A gripping head hangs from a hoist block on a vertical swivel and is turned by hand. This piece turns with the head, gives it fixed positions and limits its swing.

- It lies on the 36 mm shoulder of the swivel fork. A 17 mm journal passes up through it, and two 4 mm spring pins at 13.5 mm either side of the axis hold it.
- The hoist block above is 40 mm wide, with its underside 12 mm above the shoulder. Its 26 mm boss round the journal reaches 3 mm lower.
- A ball plunger in the block, 25 mm from the axis, has a 6 mm ball. It should click parallel to the beam and at every 15 degrees up to 30 each way.
- Hard stop near 40 degrees each way, against the block's sides, using stock 8 mm pins.
- A push on the head gives up to 50 N m.
- Three a year.

Detent, stops and fixing all fit in one flat plate, 8 mm thick, which leaves 4 mm under the block and 1 mm under its boss. The spring pins lie partly under the boss, so they must be driven in flush. Five 4 mm holes on the 25 mm radius catch the 6 mm ball on their edges, so it seats without play and can still be pushed out by hand.

For the stops I add two ears, 84 mm over both, with reamed holes 32 mm from the axis. The pins stand up beside the block and touch its sides when 32 x cos(angle) equals 20 + 4 mm, which is 41 degrees. Both touch together, so 50 N m gives 1.2 kN on each, and the ears leave 6 mm of steel round them.

C45 resists wear at the detent holes' edges better than mild steel. The outline and the 18 mm centre hole are laser-cut; the small holes are drilled or reamed for position and fit.

The model, in FreeCAD:

```python
"""Index plate."""

import math
import FreeCAD as App
import Part
from FreeCAD import Vector


def through(points, d, top):
    """Holes that go down from the height top."""
    return [Part.makeCylinder(d / 2, top, Vector(x, y, top), Vector(0, 0, -1)) for x, y in points]


def polar(radius, angle):
    return radius * math.cos(math.radians(angle)), radius * math.sin(math.radians(angle))


THRUST_BORE = 17  # diameter of the journal that passes through the plate
PLATE_T = 8
CROSS_PIN = (4, 24)
INDEX_D, INDEX_EARS, INDEX_PIN_Y = 62, (84, 20), 13.5  # the index plate is pinned on the fork
DETENT_R, DETENT_HOLE, DETENT_ANGLES = 25, 4, range(-30, 31, 15)  # the head clicks in parallel to the rail, and at each 15 degrees
SWIVEL_STOP, SWIVEL_STOP_X = (8, 30), 32  # two solid pins meet the rope block's sides
INDEX_PIN_HOLES = through([(0, k * INDEX_PIN_Y) for k in (-1, 1)], CROSS_PIN[0], PLATE_T)
SWIVEL_STOP_HOLES = through([(k * SWIVEL_STOP_X, 0) for k in (-1, 1)], SWIVEL_STOP[0], PLATE_T)
INDEX_HOLES = INDEX_PIN_HOLES + SWIVEL_STOP_HOLES + through([polar(DETENT_R, angle - 90) for angle in DETENT_ANGLES], DETENT_HOLE, PLATE_T)


def slot(length, width, height):
    r = width / 2
    x = length / 2 - r
    outline = Part.Wire([
        Part.LineSegment(Vector(-x, -r, 0), Vector(x, -r, 0)).toShape(),
        Part.Arc(Vector(x, -r, 0), Vector(x + r, 0, 0), Vector(x, r, 0)).toShape(),
        Part.LineSegment(Vector(x, r, 0), Vector(-x, r, 0)).toShape(),
        Part.Arc(Vector(-x, r, 0), Vector(-x - r, 0, 0), Vector(-x, -r, 0)).toShape(),
    ])
    return Part.Face(outline).extrude(Vector(0, 0, height))


index = Part.makeCylinder(INDEX_D / 2, PLATE_T).fuse(slot(*INDEX_EARS, PLATE_T)).removeSplitter()
index = index.cut(Part.makeCylinder(THRUST_BORE / 2 + 0.5, PLATE_T))
index = index.cut(INDEX_HOLES)

result = index
Part.show(result)
```
